A gear pocket in a machine bed is open below and full of oil. Please close it, and carry the lower bearing of the upright shaft inside.

Heights count upward from the bed's underside.

- Pocket: 134 H7, with a 3 mm lead-in at its mouth. Three M8 threads lie round it on a 158 mm circle.
- Bearing 6205 (25 × 52 × 15), between heights 20 and 35. A second bearing far above fixes the shaft's height, so this one must find its own level.
- The shaft ends at height 16. A circlip just under the bearing sweeps a circle of 35 mm.
- The gear above turns at 300 rpm with 5 N m on a 60 mm radius, so the side load is under 100 N.

The oil must stay in for years. 240 a year.

The load is slight; what matters is a tight joint and a bearing that is true to the pocket. I turn the piece from continuously cast iron bar, with spigot and bearing seat cut in one holding, so that they share an axis.

The spigot is 133.96 mm across and 35 mm long. Its O-ring groove is 2.4 mm deep for a 3 mm ring, which squeezes the ring by about a fifth. The groove sits 14 mm up, well past the lead-in.

The bearing's seat is blind, so no shaft seal is needed. It is 52.03 mm wide and 16 mm deep, 1 mm more than the bearing, whose outer ring slides to its own height and is then set with retaining compound. Below it a 40 mm recess clears the circlip, and leaves 4 mm under the shaft's end.

The flange is 178 mm across and 15 mm thick, with three 9 mm holes.

The model, in CadQuery:

```python
"""Pinion flange. Shuts a pinion's pocket from below"""

import cadquery as cq

SNUG = 0.04
LEAD_IN = 1
BONDED = 0.03  # housing seats G7: the outer ring slides in, and is set with retaining compound
SPIGOT_H = 35
FLANGE_T = 15
FEED_POCKET = 134
FEED_CIRCLE = 158
O_GROOVE_DEPTH = 2.4
O_GROOVE_W = 3.5
O_RING_Z = 14

rim = FEED_CIRCLE + 20

# Outside, and the blind housing seat 6205, G7 and 1 deeper than the bearing, which finds its own height in it.
body = (
    cq.Workplane("XY", origin=(0, 0, -FLANGE_T))
    .circle(rim / 2)
    .extrude(FLANGE_T)
    .faces("<Z")
    .edges()
    .chamfer(LEAD_IN)
    .faces(">Z")
    .workplane()
    .circle((FEED_POCKET - SNUG) / 2)
    .extrude(SPIGOT_H)
    .faces(">Z")
    .workplane()
    .cboreHole(40, 52 + BONDED, 16, depth=23)
    .faces(">Z")
    .edges()
    .chamfer(LEAD_IN)
)

o_ring_groove = (
    cq.Workplane("XY", origin=(0, 0, O_RING_Z - O_GROOVE_W / 2))
    .circle(FEED_POCKET / 2)
    .circle(FEED_POCKET / 2 - O_GROOVE_DEPTH)
    .extrude(O_GROOVE_W)
)

flange_holes = (
    cq.Workplane("XY", origin=(0, 0, -FLANGE_T))
    .polarArray(FEED_CIRCLE / 2, 0, 360, 3)
    .circle(9 / 2)
    .extrude(FLANGE_T)
)

result = body.cut(o_ring_groove).cut(flange_holes)
```
